Background: the outermost of three nested shafts in a robot's forearm rolls the wrist. This gear drives it. Datum z = 0 is the face of the ball bearing on which the gear rests.

- Shaft: Ø45, ending at z 35, with a 6 mm key centred at z 17 and a Ø4.1 locking hole opposite at z 20.
- Bearing 6009 below z 0; only its inner ring, about Ø54, may be touched. Its circlip, Ø65 inside, reaches up to z 2.6.
- Pinion: module 2, 42 teeth, centre distance 91, z 35 to 55.
- The next shaft's bearing 6006 (30×55×13) stands at z 38 to 51 inside the gear. It must be free to slide 1.5 mm toward the shaft.
- 34 N m peak, 3,470 rpm, grease.
- Number needed: 1,500 a year.

The gear has three jobs: it drives one shaft, shuts in that shaft's bearing and houses the bearing of the next. I make it in one piece, turned from 16MnCr5, broached, hobbed and case-hardened, with the bore and the seat of the 6006 ground after hardening.

At 91 mm from a 42-tooth pinion it needs 49 teeth. They are 18 wide, from z 36 to 54. Their pitch circle runs at 18 m/s, so the flanks are ground outside after hardening.

The first 4 mm of the hub are Ø54: they press on the bearing's inner ring alone and stay clear of the circlip. Then the hub grows to Ø62, which gives an M6 screw 8.5 mm of wall. Its dog point enters the shaft's hole and locks the gear lengthwise.

The toothed end is recessed to Ø55.01, 17.5 deep. That is a sliding fit for the 6006, and it leaves the 1.5 mm of travel behind it.

The model, in build123d:

```python
"""Roll gear."""

import math
from dataclasses import dataclass
from build123d import *

STOCK = 4  # left on a casting's machined faces
LEAD = 0.8  # lead-in of a bored seat
SEATS = {17: 17.01, 30: 30.01, 45: 45.01, 35: 34.995, 55: 54.995, 62: 61.99, 72: 71.99, 75: 74.995}  # journals m5 and k5, then bores K7
PITCH = {3: 0.5, 4: 0.7, 5: 0.8, 6: 1, 8: 1.25, 10: 1.5, 12: 1.75, 16: 2, 20: 2.5, 36: 3}
KEYS = {17: (5, 3, 1.9), 22: (6, 4, 2.5), 28: (8, 5, 3.1), 30: (6, 4, 2.5), 45: (6, 4, 2.5)}  # DIN 6885-3: width, height, seat depth; the thin tubes take a small key
DOG_SCREW = (6, 7)
WAYS = {"+X": (1, 0, 0), "-X": (-1, 0, 0), "+Y": (0, 1, 0), "-Y": (0, -1, 0), "+Z": (0, 0, 1), "-Z": (0, 0, -1)}
CENTRE = [(0, 0)]


def polar(radius, angle, about=(0, 0)):
    return about[0] + radius * math.cos(math.radians(angle)), about[1] + radius * math.sin(math.radians(angle))


def four(w, h, about=(0, 0)):
    return [(about[0] + i * w / 2, about[1] + j * h / 2) for i, j in ((-1, -1), (1, -1), (1, 1), (-1, 1))]


def box(u0, u1, v0, v1, r=0):
    return [(u0, v0, r), (u1, v0, r), (u1, v1, r), (u0, v1, r)]


def seat(side, level, at=(0, 0)):
    """The plane that looks toward side, at that level of its axis; at gives the other two coordinates in their order."""
    origin = list(at)
    origin.insert("XYZ".index(side[1]), level)
    return Plane(tuple(origin), x_dir=(0, 1, 0) if side[1] == "X" else (1, 0, 0), z_dir=WAYS[side])


@dataclass
class Cut:
    """A machined feature: the side it is cut from, the level of its face, and its places on that face."""
    label: str
    side: str
    level: float
    at: list

    def planes(self):
        return [seat(self.side, self.level, p) for p in self.at]


@dataclass
class Facing(Cut):
    size: object  # a diameter, or (width, height) with corners of the cutter's radius
    hole: float = 0
    above: float = STOCK + 1
    cutter: float = 40


@dataclass
class Bore(Cut):
    d: float
    depth: float
    cored: float = 0  # the opening that is there already
    lead: float = LEAD  # 0: a clearance, no fit
    above: float = 0


@dataclass
class Holes(Cut):
    d: float
    depth: float
    kind: str = "drill"  # or tap, ream
    spot: tuple = (0, 0)  # spot face or counterbore over the level: diameter, height
    fine: float = 0  # pitch, if not coarse
    way: float = 0  # depth to which it is drilled on
    tip: float = 140  # the drill's point angle

    @property
    def pitch(self):
        return self.fine or PITCH[self.d]

    @property
    def drill(self):
        return round(self.d - self.pitch + 0.01, 1) if self.kind == "tap" else self.d - 0.3 * (self.kind == "ream")

    @property
    def drilled(self):
        return self.way or self.depth + (2.5 * self.pitch if self.kind == "tap" else self.kind == "ream")


@dataclass
class Keyseat(Cut):
    width: float
    length: float
    depth: float


@dataclass
class Undercut(Cut):
    """Both inner faces of a fork, cut through the bore in its nearer ear."""
    d: float
    width: float
    cored: float
    through: float


@dataclass
class Groove(Cut):
    """A retaining ring's groove in a bore; it runs from its level toward the mouth."""
    d: float
    width: float


@dataclass
class Turned:
    """A round piece along Z from start: (diameter, z where it ends) outside and inside, and grooves (diameter, from, to)."""
    start: float
    outside: list
    inside: list = ()
    grooves: list = ()
    edge: float = 0.5
    leads: list = ()  # cones that lead a seal's lip on: (z of the edge, depth a side, length)

    @property
    def end(self):
        return self.outside[-1][1]

    def contour(self, inner=False):
        """(radius, z) along one side, with its edges chamfered."""
        steps, out, points, z0 = self.inside if inner else self.outside, -1 if inner else 1, [], self.start
        cones = {z: size for z, *size in self.leads if not inner}
        for k, (d, z1) in enumerate(steps):
            edges = (self.edge * (not 0 <= n < len(steps) or out * (d - steps[n][0]) > 2 * self.edge + 0.5) for n in (k - 1, k + 1))
            first, last = (cones.get(z, (edge, edge)) if edge else (0, 0) for z, edge in zip((z0, z1), edges))
            points += [(d / 2 - out * first[0], z0), (d / 2, z0 + first[1]), (d / 2, z1 - last[1]), (d / 2 - out * last[0], z1)]
            z0 = z1
        return list(dict.fromkeys(points)) or [(0, self.start), (0, self.end)]


@dataclass
class Gear:
    """A spur gear along Z: hub steps from z = 0, then the teeth."""
    module: float
    teeth: int
    width: float
    bore: float
    hub: list = ()
    recess: tuple = ()  # bearing seat or web in the toothed end: diameter, depth
    backlash: float = 0.15

    @property
    def blank(self):
        end = self.width + (self.hub[-1][1] if self.hub else 0)
        inside = [(self.bore, end - self.recess[1] - 1), (self.recess[0] - 4, end - self.recess[1]), (self.recess[0], end)] if self.recess else [(self.bore, end)]
        return Turned(0, [*self.hub, (self.module * (self.teeth + 2), end)], inside)


def hub_screw(hub, bore, z):
    """The thread for a locating screw, opposite a hub's keyway."""
    return Holes("locating screw", "-X", -hub / 2, [(0, z)], DOG_SCREW[0], (hub - bore) / 2 + 2, "tap")


FLOATING_SEAT = (55.01, 17.5)  # bore H6, depth
ROLL_GEAR = Gear(2, 49, 18, 45, [(54, 4), (62, 36)], FLOATING_SEAT)
BEND_GEAR = Gear(2, 49, 18, 30, [(37, 6), (46, 17)], (SEATS[35], 10))
ROLL_SCREW, BEND_SCREW = (hub_screw(gear.hub[1][0], gear.bore, (gear.hub[0][1] + gear.hub[1][1]) / 2) for gear in (ROLL_GEAR, BEND_GEAR))


def outline(corners, plane=Plane.XY):
    """A face through corners (u, v) or (u, v, radius)."""
    points, runs = [Vector(*c[:2]) for c in corners], []
    for k, (corner, p) in enumerate(zip(corners, points)):
        a, b = (points[k - 1] - p).normalized(), (points[(k + 1) % len(points)] - p).normalized()
        r, half = corner[2] if len(corner) > 2 else 0, math.radians(a.get_angle(b)) / 2
        runs.append([p + a * (r / math.tan(half)), p + (a + b).normalized() * (r / math.sin(half) - r), p + b * (r / math.tan(half))] if r else [p])
    edges = []
    for run, following in zip(runs, runs[1:] + runs[:1]):
        edges += [Edge.make_three_point_arc(*run)] if len(run) > 1 else []
        edges.append(Edge.make_line(run[-1], following[0]))
    return plane.location * Face(Wire(edges))


def across(axis, level):
    """The sketch plane square to an axis, with the other two coordinates in their order."""
    return {"X": Plane.YZ.offset(level), "Y": Plane.XZ.offset(-level), "Z": Plane.XY.offset(level)}[axis]


def oblong(ends, plane=Plane.XY):
    """Two circles (x, radius) and their tangents."""
    (x0, r0), (x1, r1) = ends
    turn = math.degrees(math.acos((r0 - r1) / (x1 - x0)))
    a, b, c, d = polar(r0, turn, (x0, 0)), polar(r0, -turn, (x0, 0)), polar(r1, -turn, (x1, 0)), polar(r1, turn, (x1, 0))
    return plane.location * Face(Wire([Edge.make_three_point_arc(a, (x0 - r0, 0), b), Edge.make_line(b, c), Edge.make_three_point_arc(c, (x1 + r1, 0), d), Edge.make_line(d, a)]))


def disc(d, plane=Plane.XY, hole=0):
    return Face(Wire.make_circle(d / 2, plane), [Wire.make_circle(hole / 2, plane)] if hole else [])


def spin(profile, axis="Z", at=(0, 0), mode=Mode.ADD, start=0, arc=360):
    """Revolves (radius, level, fillet) about an axis through at; the sketch stands at the angle start."""
    on = Plane(seat("+" + axis, 0, at).location * Rot(0, 0, start))
    return revolve(outline(profile, Plane(on.origin, x_dir=on.x_dir, z_dir=-on.y_dir)), Axis(on.origin, on.z_dir), arc, mode=mode)


def pad(corners, axis, start, end, taper=0, mode=Mode.ADD):
    """Extrudes an outline along an axis from one level to another."""
    face, way = outline(corners, across(axis, start)) if isinstance(corners, list) else oblong(corners, across(axis, start)), Vector(WAYS["+-"[end < start] + axis])
    return extrude(face if face.normal_at().dot(way) > 0 else -face, abs(end - start), taper=taper, mode=mode)


def rounds(d, z0, z1, at=CENTRE, hole=0, mode=Mode.ADD):
    """Cylinders or tubes along Z."""
    return extrude([disc(d, seat("+Z", z0, p), hole) for p in at], z1 - z0, dir=(0, 0, 1), mode=mode)


def removed_by(cut):
    """What one cut takes away, below and above its own XY plane."""
    with BuildPart() as tool:
        if isinstance(cut, Facing) and isinstance(cut.size, tuple):
            pad([(*p, cut.cutter / 2 - 0.01) for p in four(*cut.size)], "Z", 0, cut.above)
        elif isinstance(cut, Facing):
            rounds(cut.size, 0, cut.above)
        elif isinstance(cut, Keyseat):
            with BuildSketch(Plane.XY.offset(1)):
                SlotOverall(cut.length, cut.width, rotation=90)
            extrude(amount=-cut.depth - 1)
        elif isinstance(cut, Undercut):
            rounds(cut.d, -cut.width, 0)
        elif isinstance(cut, Groove):
            rounds(cut.d, 0, cut.width)
        elif isinstance(cut, Bore):
            r, top = cut.d / 2, cut.above + 0.5
            mouth = [(r, -cut.lead), (r + cut.lead, 0), (r + cut.lead, top)] if cut.lead > 0.1 else [(r, top)]
            spin([(0, -cut.depth), (r, -cut.depth), *mouth, (0, top)])
        else:
            r, core, (spot, high) = cut.d / 2, cut.drill / 2, cut.spot
            point = core * math.tan(math.radians(90 - cut.tip / 2)) * (cut.drill <= 25)
            mouth = [(r, 0), (spot / 2, 0), (spot / 2, high + 0.5), (0, high + 0.5)] if spot else [(r, 0.5), (0, 0.5)]
            spin(list(dict.fromkeys([(0, -cut.drilled - point), (core, -cut.drilled), (core, -cut.depth), (r, -cut.depth), *mouth])))
    return tool.part


def machine(*cuts):
    for cut in cuts:
        tool = removed_by(cut)
        add([plane.location * tool for plane in cut.planes()], mode=Mode.SUBTRACT)


def turn(shape):
    """Revolves a turned shape, its bores and its grooves."""
    spin([(0, shape.start), *shape.contour(), (0, shape.end)])
    bores, start = [[]], shape.start
    for d, z in shape.inside:
        bores.append([]) if not d else bores[-1].append((d, start, z))
        start = z
    for steps in filter(None, bores):
        z0, z1 = steps[0][1], steps[-1][2]
        wall = Turned(z0, [(0, z1)], [(d, z) for d, _, z in steps], edge=shape.edge).contour(inner=True)
        wall = ([(steps[0][0] / 2, z0)] if z0 > shape.start else wall[:2]) + wall[2:-2] + ([(steps[-1][0] / 2, z1)] if z1 < shape.end else wall[-2:])
        spin([(0, z0), *wall, (0, z1)], mode=Mode.SUBTRACT)
    for d, z0, z1 in shape.grooves:
        rounds(d + 6, z0, z1, hole=d, mode=Mode.SUBTRACT)


def keyway_top(bore):
    return bore / 2 + KEYS[bore][1] - KEYS[bore][2] + 0.15


def keyway(bore, z0, z1):
    pad(box(0, keyway_top(bore), -KEYS[bore][0] / 2, KEYS[bore][0] / 2), "Z", z0, z1, mode=Mode.SUBTRACT)


def half_tooth(module, teeth, radius, backlash):
    """Half the angle that a 20 degree involute tooth spans at that radius."""
    involute, pressure = lambda a: math.tan(a) - a, math.radians(20)
    base = module * teeth / 2 * math.cos(pressure)
    return math.degrees((math.pi * module / 2 - backlash) / (module * teeth) + involute(pressure) - involute(math.acos(min(base / radius, 1))))


def tooth_gaps(gear, z):
    """The gaps of a spur gear that has a tooth on +X."""
    pitch, step = gear.module * gear.teeth / 2, 360 / gear.teeth
    root, tip = pitch - 1.25 * gear.module, pitch + 1.2 * gear.module
    base, corner = pitch * math.cos(math.radians(20)), (0.5 if gear.teeth < 25 else 0.38) * gear.module
    lean = math.acos(min(base / (root + corner), 1))
    low = root + corner * (1 - math.sin(lean))
    foot = max(low, base)
    flank = [(r, half_tooth(gear.module, gear.teeth, r, gear.backlash)) for r in (low, foot, (foot + tip) / 2, tip)]
    floor = flank[0][1] + math.degrees(corner * math.cos(lean) / root)
    a, b = ([(*polar(r, start + way * t), z) for r, t in [(root, floor), *flank]] for start, way in ((0, 1), (step, -1)))
    edges = [Edge.make_line(a[4], b[4]), Edge.make_line(b[0], a[0])]
    for side, along in ((a, floor - 90), (b, step - floor + 90)):
        edges += [Edge.make_tangent_arc(side[0], polar(1, along), side[1]), *([Edge.make_line(*side[1:3])] if foot > low else []), Edge.make_three_point_arc(*side[2:])]
    gap = Face(Wire(edges))
    return [gap.rotate(Axis.Z, k * step) for k in range(gear.teeth)]


def spur_gear(gear, *cuts):
    with BuildPart() as part:
        turn(gear.blank)
        machine(*cuts)
        if gear.bore in KEYS:
            keyway(gear.bore, 0, gear.blank.end)
        extrude(tooth_gaps(gear, gear.blank.end - gear.width), gear.width, dir=(0, 0, 1), mode=Mode.SUBTRACT)
    return part.part


result = spur_gear(ROLL_GEAR, ROLL_SCREW)
```
